Argon, oxygen or nitrogen at 5 to 50 sccm has to pass from a 1/4 inch face-seal line in air to a ceramic isolator in the vacuum of an ion source. The part goes from the vacuum side through a 19.2 mm hole in an 18 thick, water-cooled steel plate and closes that hole against air; measured from the plate's vacuum face, flange screw heads reach 44.5 back on the air side, and the line's nut and a spanner must work beyond them. On the vacuum side the isolator's 20 mm foot, with a 7.9 spigot 4 long, must stop 22 ahead of that face, squeezing a 10 × 2 O-ring by a quarter under an M22 × 1.5 nut with 12 mm of thread; the joint is baked at 150 °C, and 40 are needed a year.

One turned piece carries both connections, so the plate has a single weld here and the gas line no joint of its own. 316L withstands the process gases and welds to the plate.

The air end is a standard male face seal: a rounded bead standing 0.4 proud, a 9/16-18 thread and a 4.6 bore. Behind it a 16 mm hexagon is held while the line is tightened, so that the torque does not reach the weld. It begins 0.8 beyond the flange's screw heads, which sets the length of 91. Over its corners it measures 18.5 and so passes the 19.2 hole.

A 26 mm collar, 2 thick, stops on the plate's vacuum face and gives the weld its edge.

At the vacuum end the O-ring lies in a seat 14 wide and 1.5 deep. The foot comes down on the metal round it, so the squeeze is always 2 to 1.5, however hard the nut is turned. The 8 mm bore there centres the foot's spigot.

CAD program (CadQuery, mm):

```python
"""Gas inlet.

The origin is the tip of the bead, at the air end, and +z runs toward the vacuum; the plate's vacuum face lies at z = 69.
FLANGE_Z, INLET_Z, BASE_Z and BASE_FRONT_Z are places in the whole source, counted the same way from the rear edge of its shroud.
"""

import math

import cadquery as cq

FLANGE_Z = -60  # sealing face of the flange that is screwed to the plate
BASE_T = 18
FLANGE_REGISTER = 4
SEAL_D = 14.29
SEAL_BORE = 4.6
SEAL_BEAD_D = 7.85
SEAL_BEAD_H = 0.4
SEAL_BEAD_R = 0.8
SEAL_NOSE_D, SEAL_NOSE_L, SEAL_HEX_AT, SEAL_HEX_AF, SEAL_HEX_L = 12.2, 4.8, 15.7, 16, 8  # face seal 1/4 male
INLET_Z, INLET_L, INLET_D, INLET_COLLAR_D, INLET_COLLAR_T = -115, 91, 19, 26, 2  # its hexagon stands clear of the flange
GLAND_D = 22
GLAND_THREAD = 12
ORING_BORE, ORING_CORD, ORING_SEAT = 10, 2, 1.5
SPIGOT_D = 8
BASE_Z = FLANGE_Z - FLANGE_REGISTER
BASE_FRONT_Z = BASE_Z + BASE_T

INLET_COLLAR_AT = BASE_FRONT_Z - INLET_Z
ORING_SEAT_D = ORING_BORE + 2 * ORING_CORD

inlet = (
    cq.Workplane("XZ")
    .moveTo(SEAL_BEAD_D / 2, SEAL_BEAD_R)
    .circle(SEAL_BEAD_R)
    .revolve(360, (0, 0), (0, 1))
)
for diameter, start, end in (
    (SEAL_NOSE_D, SEAL_BEAD_H, SEAL_HEX_AT),
    (SEAL_D, SEAL_NOSE_L, SEAL_HEX_AT),  # 9/16-18
    (INLET_D, SEAL_HEX_AT + SEAL_HEX_L, INLET_L),
    (INLET_COLLAR_D, INLET_COLLAR_AT, INLET_COLLAR_AT + INLET_COLLAR_T),
    (GLAND_D, INLET_L - GLAND_THREAD, INLET_L),
):
    inlet = inlet.union(
        cq.Workplane("XY", origin=(0, 0, start)).circle(diameter / 2).extrude(end - start)
    )
inlet = inlet.union(
    cq.Workplane("XY", origin=(0, 0, SEAL_HEX_AT))
    .polygon(6, SEAL_HEX_AF / math.cos(math.pi / 6))
    .extrude(SEAL_HEX_L)
)

result = (
    inlet.faces(">Z")
    .workplane(origin=(0, 0, INLET_L))
    .cboreHole(SEAL_BORE, ORING_SEAT_D, ORING_SEAT)
    .faces(">Z")
    .workplane(origin=(0, 0, INLET_L))
    .hole(SPIGOT_D, INLET_L / 2)
)
```
